One person hangs a 21 kg solar inverter on an outside wall, by the heat sink on its back. This part stays on the wall and carries it. Datum: on the wall, midway across the sink, level with the upper studs; in mm.

- Sink: 206 wide, up to 2.5 more or less, and it grows as it warms. Its side rails, 8 thick with edges rounded to 1, end 5 from the wall; between them 10 is free.
- Two studs on each side, at heights 0 and -48, 18.5 from the wall. Shoulder 8 in diameter and 8.5 long, then a head of 12.
- The unit is lowered on from the front. An M5 screw in the sink's left side, at height 37 and 13 from the wall, must bar it from lifting off.
- Load: 207 N of weight plus three times that, 827 N, acting 62 in front of the studs.
- Wall screws of 6 mm.
- Room beside the sink: 240 wide in all, between two finned choke boxes. The locking screw and its key come in from the left, behind that side's box and above its fins.
- Outdoors; 20,000 a year.

The load pulls the upper studs off the wall with 827 x 62 / 48 = 1,070 N and presses the lower ones toward it. So only the upper pair needs hooks; the lower pair leans on the ears' plain edges. That leaves two slots to find when hanging the unit, not four.

I blank the part from 3 mm stainless 304 and bend up two ears. It needs no paint, which the studs would scrape off. Each hook is an 8.4 mm slot with a sloping mouth 9.5 mm wide that leads the stud in.

The ears stand 209 mm apart inside. The locking screw holds the sink to the left ear, and the 3 mm left at the right takes its tolerance and growth.

The upper wall slots lie 162 mm apart, near the ears to keep the plate's bending short, yet with 12 mm heads clear of the rails. A third sits 60 mm lower. A window of 140 x 48 mm saves 0.16 kg. The strength is still to be tested.

CAD program (FreeCAD, mm):

```python
"""Wall bracket. A plate with two ears. The origin lies on the wall, at the middle of the top edge: 44 above the upper studs and 1.5 to the right of the sink's middle.
The constants' heights count from the middle of the unit's front, 134 below the upper studs, and their depths from that front, 183 off the wall.
It takes a sink 2.5 over or under size. One that is 1.5 too deep may be only 1.6 over, as its rails then meet the bends.

The locking screw clamps the sink to the left ear. The right ear floats on two shoulders, so the sink can grow as it warms."""

import FreeCAD as App
import Part
from FreeCAD import Vector

DEPTH = 183
CLEARANCE = {3: 3.4, 4: 4.5, 5: 5.5, 6: 6.6}
SINK_W = 206
BRACKET_T, BRACKET_TOP, BRACKET_H, BRACKET_WINDOW, WALL_SLOT_L = 3, 178, 100, (140, 48), 12
EAR_L, EAR_NECK, EAR_PLAY, EAR_FUNNEL = 38, 27, 3, 2.5
WALL_HOLES = ((-81, 150), (81, 150), (0, 90))  # the upper two near the ears, with a head of 12 clear of the sink's rails
HANGER_Y, REST_Y, HANGER_DEPTH, HANGER_D, HANGER_PLAY, HANGER_LIFT = 134, 86, 164.5, 8, 0.4, 12
LOCK_Y, LOCK_DEPTH = 171, 170  # the locking screw passes behind the left choke box and above its fins
BRACKET_W = SINK_W + EAR_PLAY + 2 * BRACKET_T


def trough(width, height, z, r):
    """A block as long as the bracket is high, standing on z, with its two long lower edges rounded."""
    block = Part.makeBox(width, BRACKET_H, height, Vector(-width / 2, -BRACKET_H, z))
    return block.makeFillet(r, [e for e in block.Edges if e.BoundBox.YLength > 1 and e.CenterOfMass.z < z + 0.1])


def channel(width, height, t):
    """A sheet bent to a U, its web's outside on z = 0. The inner radius is one thickness."""
    return trough(width, height, 0, 2 * t).cut(trough(width - 2 * t, height, t, t))


def bracket_ear():
    """The ears of the wall bracket, as one bar across its width, with Y up from the top edge and Z from the wall.

    A hook catches the upper hanger and leads it down into its slot. The lower hanger only leans on the ear's edge.
    """
    middle, half, seat = DEPTH - HANGER_DEPTH, (HANGER_D + HANGER_PLAY) / 2, HANGER_Y + HANGER_PLAY / 2 - BRACKET_TOP
    back, front, edge = middle - half, middle + half, middle - HANGER_D / 2
    upper, lower = (HANGER_Y + HANGER_LIFT + s * EAR_FUNNEL - BRACKET_TOP for s in (1, -1))
    heel = REST_Y + HANGER_LIFT + HANGER_D / 2 - BRACKET_TOP
    x = -BRACKET_W / 2
    points = [Vector(x, y, z) for y, z in (
        (seat, front), (lower, front), (lower + EAR_L - front, EAR_L), (heel + EAR_L - edge, EAR_L), (heel, edge),
        (-BRACKET_H, edge), (-BRACKET_H, 0), (0, 0), (0, EAR_NECK), (upper + EAR_NECK - back, EAR_NECK), (upper, back), (seat, back))]
    slot_end = Part.Arc(points[-1], Vector(x, seat - half, middle), points[0]).toShape()
    outline = Part.Wire(Part.makePolygon(points).Edges + [slot_end])
    ear = Part.Face(outline).extrude(Vector(BRACKET_W, 0, 0))
    corners = [e for e in ear.Edges
               if e.BoundBox.XLength > 1 and e.CenterOfMass.z > 1 and abs(e.CenterOfMass.y - seat) > 0.1]
    return ear.makeFillet(2, corners)


def lock_hole():
    """The locking screw's place on the left ear, with Z outward. It lies above the choke box's fins, where a hand reaches in."""
    return App.Placement(Vector(-BRACKET_W / 2, LOCK_Y - BRACKET_TOP, DEPTH - LOCK_DEPTH), App.Rotation(Vector(0, 1, 0), -90))


def wall_slot(x, y):
    """A slot through the plate, lying along X."""
    r = CLEARANCE[6] / 2
    a = WALL_SLOT_L / 2 - r
    outline = Part.Wire([
        Part.LineSegment(Vector(x - a, y - r, 0), Vector(x + a, y - r, 0)).toShape(),
        Part.Arc(Vector(x + a, y - r, 0), Vector(x + a + r, y, 0), Vector(x + a, y + r, 0)).toShape(),
        Part.LineSegment(Vector(x + a, y + r, 0), Vector(x - a, y + r, 0)).toShape(),
        Part.Arc(Vector(x - a, y + r, 0), Vector(x - a - r, y, 0), Vector(x - a, y - r, 0)).toShape(),
    ])
    return Part.Face(outline).extrude(Vector(0, 0, BRACKET_T))


def bracket_holes():
    holes = [wall_slot(x, y - BRACKET_TOP) for x, y in WALL_HOLES]
    w, h = BRACKET_WINDOW
    window = Part.makeBox(w, h, BRACKET_T, Vector(-w / 2, -BRACKET_H / 2 - h / 2, 0))
    holes.append(window.makeFillet(4 * BRACKET_T, [e for e in window.Edges if e.BoundBox.ZLength > 1]))
    return holes


bracket = bracket_ear().common(channel(BRACKET_W, EAR_L, BRACKET_T))
for hole in bracket_holes():
    bracket = bracket.cut(hole)
lock = Part.makeCylinder(CLEARANCE[6] / 2, BRACKET_T, Vector(0, 0, -BRACKET_T))
bracket = bracket.cut(lock.transformed(lock_hole().toMatrix()))

result = bracket.removeSplitter()
Part.show(result)
```
